A separate black thumb lies across the silver fist of a toy robot. Positions are (along the forearm, up) in mm from the hole it is fixed in. Up is as seen when one faces the thumb with the fingers curling down; on the toy it points outward.

- The hole is 3.05 across, through a 1.8 mm ABS wall, in a flat side of the fist. The fist is hollow behind it.
- The flat ends about 2 to 3 below the hole, and a 1 mm bevel follows. Under that is an open corner, bounded in front by the fingers' inner face at +2 to +2.5.
- Behind and beneath the corner is the wrist's cone. Nothing may reach deeper than 3 past the flat there.
- The thumb should look as if it closes the grip, not as if it were stuck on.
- It is a small part, so it must hold against a 70 N pull.
- 60,000 a year, one per toy.

To look closed, the thumb has to reach over the edge of the hand toward the fingers. I draw it as a straight finger 3.4 mm thick, 6 wide and some 20 mm long. It lies on the flat, crosses the top of the open corner, and ends on the fingers, whose side is flush with the flat. The upper edge is bevelled, so it feels rounded.

A 3 mm peg at each end goes into a hole and is cemented, ABS to ABS. Each peg's bond in the 1.8 mm wall is π x 3 x 1.8 = 17 mm², so 70 N in line with one peg puts 4 MPa on it. The flat around the holes is sprayed, so I count on no bond there. That still has to be proved in a pull test. The two pegs also set the angle.

One peg is not enough. A curved finger that ends in the open corner fails when the 70 N lift it by its tip. The tip is 14 from the peg, and the finger tilts on its upper end, 3 beyond the peg, so the peg is drawn with 70 x 17 / 3 = 400 N. That is 23 MPa on the bond and 56 MPa in the peg, where ABS breaks at about 40. So the thumb runs on to the fingers, where a second peg finds a wall, at (+7, -12). I ask the fist's designer for a second 3.05 hole there, through the same 1.8 mm wall.

With the pegs 14 apart, 70 N at either end, 3 beyond a peg, puts 70 x 17 / 14 = 85 N on that peg, or 5 MPa on its bond. A lift by a long edge, beside a peg, is worse: the thumb tilts on its other edge, and the peg takes 70 x 6 / 3 = 140 N. That is 20 MPa in the peg, half of what breaks it, and 8 MPa on its bond, so the pull test has to lift the thumb there too.

Moulded in black, it needs no masking against the sprayed fist, and the tool opens without slides.

The model, in build123d:

```python
"""Thumb. X runs along the forearm and Y up, as in the brief, but the hole is at X 35, Y 5.8. Z = 0 is the fist's flat, and +Z points away from the fist."""

import math
from build123d import *

DRAFT = math.tan(math.radians(1))
LEAD_IN = 0.3
PEG_D = 3
THUMB, THUMB_T = [(35, 5.8, 3), (42, -6.2, 3)], 4  # its round ends, each with a peg in the middle: one peg alone would break at 70 N on the tip


def polygon(points):
    """An anticlockwise outline from corners (x, y) or (x, y, radius), to be drawn at a height z with each edge set in by its inset."""
    def drawn(insets, z):
        count = len(points)
        insets = insets * count if len(insets) == 1 else insets
        ways = [(Vector(*points[(k + 1) % count][:2]) - Vector(*points[k][:2])).normalized() for k in range(count)]
        corners, radii, turns = [], [], []
        for k, point in enumerate(points):
            before, after = ways[k - 1], ways[k]
            sine = before.cross(after).Z
            corners.append(Vector(point[0], point[1], z) + (after * insets[k - 1] - before * insets[k]) / sine)
            radius = point[2] if len(point) > 2 else 0
            radii.append(radius and max(radius - math.copysign(1, sine) * min(insets[k - 1], insets[k]), radius / 8))
            turns.append(math.atan2(abs(sine), before.dot(after)) / 2)
        legs = [radius * math.tan(turn) for radius, turn in zip(radii, turns)]
        room = [0.96 * (corners[k] - corners[k - 1]).length / (legs[k] + legs[k - 1] + 1e-9) for k in range(count)]
        legs = [leg * min(1, room[k], room[(k + 1) % count]) for k, leg in enumerate(legs)]
        edges = []
        for k, corner in enumerate(corners):
            start, end = corner - ways[k - 1] * legs[k], corner + ways[k] * legs[k]
            if legs[k]:
                edges.append(Edge.make_tangent_arc(start, ways[k - 1], end))
            edges.append(Edge.make_line(end, corners[(k + 1) % count] - ways[k] * legs[(k + 1) % count]))
        return Wire(edges)
    return drawn


def belt(circles):
    """An anticlockwise outline drawn taut round circles (x, y, radius); a negative radius is a hollow."""
    def drawn(insets, z):
        rounds = [(Vector(x, y, z), radius - insets[0]) for x, y, radius in circles]
        spans = []
        for (a, ra), (b, rb) in zip(rounds, rounds[1:] + rounds[:1]):
            out = (b - a).normalized().rotate(Axis.Z, -math.degrees(math.acos((ra - rb) / (b - a).length)))
            spans.append((a + out * ra, b + out * rb))
        edges = []
        for k, (start, end) in enumerate(spans):
            edges += [Edge.make_tangent_arc(spans[k - 1][1], spans[k - 1][1] - spans[k - 1][0], start), Edge.make_line(start, end)]
        return Wire(edges)
    return drawn


def slab(outline, levels, wall=0.0, draft=DRAFT):
    """A drafted body through levels (z, inset or an inset for each edge); a number alone is its height. With a wall: the room inside, open at the seam."""
    levels = [(0, 0), (levels, 0)] if isinstance(levels, (int, float)) else levels
    base, top = levels[0][0], levels[-1][0]
    count = max(len(inset) if isinstance(inset, (list, tuple)) else 1 for _, inset in levels)
    rows = [(z, [v + draft * abs(z - base) for v in (inset if isinstance(inset, (list, tuple)) else [inset] * count)]) for z, inset in levels]
    if wall:
        facets = [[(a[0], a[1][k], (b[1][k] - a[1][k]) / (b[0] - a[0])) for a, b in zip(rows, rows[1:])] for k in range(count)]
        heights = [base - 1] + [z - wall * (z - base) / (top - base) for z, _ in rows[1:]]
        rows = [(z, [max(v + slope * (z - z0) + wall * math.hypot(1, slope) for z0, v, slope in edge) for edge in facets]) for z in heights]
    return Solid.make_loft([outline(insets, z) for z, insets in rows], ruled=True)


def spun(profile, at=(0, 0), wall=0.0):
    """A round body from its profile (radius, z[, corner radius]), listed from the seam to the top. With a wall: the room inside."""
    section = polygon([(0, profile[0][1]), *profile, (0, profile[-1][1])])([-1 if wall > 0 else 0] + [wall] * len(profile) + [0], 0)
    return Pos(*at) * Solid.revolve(Face(Plane.XZ * section), 360, Axis.Z)


def nosed(at, d, root, tip):
    """A peg or stud with a lead-in at its tip."""
    length = abs(tip - root)
    return Plane((*at[:2], root), z_dir=(0, 0, tip - root)) * spun([(d / 2, 0), (d / 2, length - LEAD_IN), (d / 2 - LEAD_IN, length)])


with BuildPart() as thumb:
    add(slab(belt(THUMB), [(0, 0), (THUMB_T - 1.4, 0), (THUMB_T - 0.6, 0.8)]))
    add([nosed(end, PEG_D, 0, -3) for end in THUMB])

result = thumb.part
```
